- One of the two front corner posts of the welded stand under a conveyor checkweigher. Heights below are from the post's lower end.
- Rails of 40 mm square tube meet it from two sides, with their middles at 90 and 400 mm. The stand's top is level with the upper rails, at 420 mm.
- A plate 36.8 mm square goes into each end. The lower one takes an M16 levelling foot, whose stem rises 70 mm inside the post.
- On the outer side, a 1 mm draught shield is held by M5 screws at 295, 355 and 405 mm, on the post's middle line. The left and right posts face opposite ways.
- Load: a person leaning over one corner, 1000 N, plus the post's share of the machine's weight, at most 1000 N. Allow 2000 N down one post.
- The hall is dry, but the machine is wiped with damp cloths daily.
- 400 a year.

This is a post with rails on two sides and a sheet screwed to a third, so a plain square tube does the job. I saw it 420 mm long from 40 x 40 x 1.5 tube. 304 stainless stands the damp wiping, and the stand is passivated after welding.

- **Section:** the faces are as wide as the rails, so the joints lie flush. The 37 mm bore takes the 36.8 mm end plates with 0.1 mm a side, which the weld closes.
- **Strength:** a screw hole leaves about 215 mm² of metal. 2000 N / 215 mm² is 9 N/mm², so the wall could carry far more.
- **Screw holes:** a 1.5 mm wall holds fewer than two turns of an M5 thread (pitch 0.8). The three holes are therefore 7 mm, for blind rivet nuts.
- **One part for both sides:** the holes lie on the middle line of one face. Turned half round, the same leg serves the other corner.

The model, in FreeCAD:

```python
"""Front leg."""

import FreeCAD as App
import Part
from FreeCAD import Vector

RIGHT = Vector(1, 0, 0)
RIVET_NUT = {5: (7, 10, 1, 5.6, 1.3, 5.5), 8: (11, 16, 1.5, 9, 1.9, 8)}  # hole, head, head height, neck's bore, collar, thread
TUBE = 40
TUBE_WALL = 1.5
TUBE_R = 3
STAND_Z0 = 130
STAND_Z1 = 550
LEG_SCREW_ZS = (425, 485, 535)


def rounded_bar(width, radius, length):
    """A square bar that stands on z = 0, with its long edges rounded."""
    bar = Part.makeBox(width, width, length, Vector(-width / 2, -width / 2, 0))
    return bar.makeFillet(radius, [e for e in bar.Edges if e.BoundBox.ZLength > length / 2])


def leg(length, heights=()):
    """A tube that stands on z = 0, with M5 rivet nut holes toward +x."""
    tube = rounded_bar(TUBE, TUBE_R, length)
    tube = tube.cut(rounded_bar(TUBE - 2 * TUBE_WALL, TUBE_R - TUBE_WALL, length))
    for z in heights:
        tube = tube.cut(Part.makeCylinder(RIVET_NUT[5][0] / 2, TUBE, Vector(0, 0, z), RIGHT))
    return tube


result = leg(STAND_Z1 - STAND_Z0, [z - STAND_Z0 for z in LEG_SCREW_ZS])
Part.show(result)
```
